- The head of a toy figure: it stands on the jaw, carries an eye arm on each side, and holds a spinning hat by its fixed shaft.
- Datum: centre of a 15 mm grid cube. The jaw's groove is below, on the axis, running front to back: 4 mm round, centred 2.1 mm under its face, mouth 3 mm.
- The eye arms have studs at the middle of the left and right faces, 4.09 mm across, that slide in from the back.
- From above, on the axis, comes an acetal plug: 3.88 mm across, 6 mm long, with three ribs reaching 4.05 mm. Its 6.5 mm collar rests on the top.
- The hat weighs about 34 g and twists the plug with at most 0.24 mN m. It should pull out by hand at 15 to 30 N. The same hole should take a 4 mm axle.
- Indoor toy; 20,000 a year.

Four connections share one 15 mm cube. A stud below and a groove in each side follow the system. On top, a 6.8 mm boss holds a 4 mm bore, 6.3 mm deep, and gives the plug's 6.5 mm collar a seat. The ribs are 0.05 mm tight in a 4.00 mm bore, which is ample against 0.24 mN m and still comes out by hand. But PA6 swells in room air, and a bore moulded at 4.00 mm would grow by about 0.03 mm. That would leave 0.02 mm, or two fifths of the grip: some 6 to 12 N where at least 15 N is needed. The bore is therefore moulded at 3.97 mm, so that it measures 4.00 mm once conditioned. A 0.5 mm lead-in helps a child find the hole.

The part is moulded in PA6 for the stud and the groove lips. Left solid, it would sink around the bore. One slide from above therefore cores a 10.6 x 12.6 mm recess round the boss, with deeper pockets between the grooves, and leaves a cross rib 1.5 mm thick to steady the boss. The same slide forms the bore and a 2.6 mm core under it. Two 3 mm square pockets from behind lighten the lower corners.

CAD program (CadQuery, mm):

```python
"""Head block. A stud below, a groove in each side, and in its cored top a boss with the system's 4 mm bore for the rotor."""

import math
import cadquery as cq

GRID = 15
HALF = GRID / 2
DRAFT = 0.5  # degrees, on the recess and the deeper pockets
POCKET_DRAFT, POCKET_R, FLOOR_R = 1, 0.9, 0.4
EDGE_R = 0.2
WALL = 1.2
LEAD_IN = 0.3
TIGHT = 0.09  # on the stud's diameter; the moulds of all faces that grip are tuned to +-0.03
SWELL = 0.03  # what the bore in PA6 grows in room air
AXLE_D = 4
CHANNEL_D = 4
CHANNEL_AT = 2.1  # its centre under the face
MOUTH_W = 3
MOUTH_BREAK = 0.15
STUD_W = CHANNEL_D + TIGHT
STUD_NECK = 2.9
STUD_H = 2.55
STUD_CORNER = 0.4  # lead-in on the head's four corners
RECESS_W = 12.6
BOSS_D = 6.8
CROSS_RIB = 1.5
HEAD_RECESS_W = 10.6
HEAD_LEAD_IN = 0.5
HEAD_CORE_D, HEAD_CORE_L = 2.6, 12  # cores the boss under its bore
HEAD_POCKET_W, HEAD_POCKET_H = 3, 3  # cored from behind
PLUG_L = 6


def groove():
    """The system's keyhole groove in the +x face, along y. It is parallel, so that it grips a stud anywhere along its length."""
    half = MOUTH_W / 2
    # The groove's mouth, with its edges broken
    side = [(-CHANNEL_AT, half), (-MOUTH_BREAK, half), (3 * MOUTH_BREAK, half + 4 * MOUTH_BREAK)]
    return (
        cq.Workplane("XZ", origin=(HALF, 0, 0))
        .polyline(side + [(x, -y) for x, y in reversed(side)])
        .close()
        .extrude(HALF, both=True)
        .moveTo(-CHANNEL_AT, 0)
        .circle(CHANNEL_D / 2)
        .extrude(HALF, both=True)
    )


def stud_section(plane):
    """The stud's outline, extruded both ways from the plane."""
    r, neck = STUD_W / 2, STUD_NECK / 2
    neck_h = CHANNEL_AT - math.sqrt(r**2 - neck**2)
    end = math.sqrt(r**2 - (STUD_H - CHANNEL_AT) ** 2)
    return (
        cq.Workplane(plane)
        .moveTo(-neck, 0)
        .lineTo(neck, 0)
        .lineTo(neck, neck_h)
        .threePointArc((r, CHANNEL_AT), (end, STUD_H))
        .lineTo(-end, STUD_H)
        .threePointArc((-r, CHANNEL_AT), (-neck, neck_h))
        .close()
        .extrude(STUD_W, both=True)
    )


def stud():
    """The system's stud on z = 0: its head fits the groove both ways round."""
    across_corners = (STUD_W - STUD_CORNER) * math.sqrt(2)
    corners = cq.Workplane("XY").box(across_corners, across_corners, GRID).rotate((0, 0, 0), (0, 0, 1), 45)
    return stud_section("XZ").intersect(stud_section("YZ")).intersect(corners)


def pocket(length, width, depth, angle=POCKET_DRAFT):
    """A cored pocket under z = 0."""
    outline = cq.Sketch().rect(length, width).vertices().fillet(POCKET_R)
    return (
        cq.Workplane("XY")
        .placeSketch(outline)
        .extrude(depth, taper=angle)
        .faces(">Z")
        .edges()
        .fillet(FLOOR_R)
        .rotate((0, 0, 0), (1, 0, 0), 180)
    )


bore = AXLE_D - SWELL  # as moulded; it measures 4 mm once conditioned

over_grooves, between_grooves = CHANNEL_D / 2 + WALL, GRID - 2 * (CHANNEL_AT + CHANNEL_D / 2 + WALL)
block = cq.Workplane("XY").box(GRID, GRID, GRID).edges().fillet(EDGE_R)

# Recess in the top, around the boss and its cross rib
into_top = cq.Plane(origin=(0, 0, HALF), xDir=(1, 0, 0), normal=(0, 0, -1))
recess_depth = HALF - over_grooves
recess_outline = cq.Sketch().rect(HEAD_RECESS_W, RECESS_W).vertices().fillet(FLOOR_R)
boss = cq.Workplane(into_top).circle(BOSS_D / 2).extrude(recess_depth, taper=-DRAFT)
rib = cq.Workplane(into_top).rect(GRID, CROSS_RIB).extrude(recess_depth, taper=-DRAFT)
recess = cq.Workplane(into_top).placeSketch(recess_outline).extrude(recess_depth, taper=DRAFT).cut(boss).cut(rib)
block = block.cut(recess)

# Deeper pockets between the grooves
deep_pocket = pocket(between_grooves, (RECESS_W - BOSS_D) / 2 - LEAD_IN, HALF + over_grooves - WALL, DRAFT)
for side in (1, -1):
    block = block.cut(deep_pocket.translate((0, side * (RECESS_W + BOSS_D) / 4, over_grooves)))

block = block.cut(groove()).cut(groove().rotate((0, 0, 0), (0, 0, 1), 180))

# Bore with its lead-in, and the core under it
bore_floor = HALF - PLUG_L - LEAD_IN
core_depth = HEAD_CORE_L - PLUG_L
core_end_r = HEAD_CORE_D / 2 - core_depth * math.tan(math.radians(POCKET_DRAFT))
bore_cutter = (
    cq.Workplane("XZ")
    .polyline(
        [
            (0, HALF),
            (bore / 2 + HEAD_LEAD_IN, HALF),
            (bore / 2, HALF - HEAD_LEAD_IN),
            (bore / 2, bore_floor),
            (HEAD_CORE_D / 2, bore_floor),
            (core_end_r, bore_floor - core_depth),
            (0, bore_floor - core_depth),
        ]
    )
    .close()
    .revolve(360, (0, 0, 0), (0, 1, 0))
)
block = block.cut(bore_cutter)

# Pockets from behind
back_pocket = pocket(HEAD_POCKET_W, HEAD_POCKET_H, GRID - 2 * WALL).rotate((0, 0, 0), (1, 0, 0), -90)
for side in (1, -1):
    block = block.cut(
        back_pocket.translate((side * (GRID - 2 * WALL - HEAD_POCKET_W) / 2, HALF, WALL + HEAD_POCKET_H / 2 - HALF))
    )

block = block.union(stud().rotate((0, 0, 0), (1, 0, 0), 180).translate((0, 0, -HALF)))

result = block
```
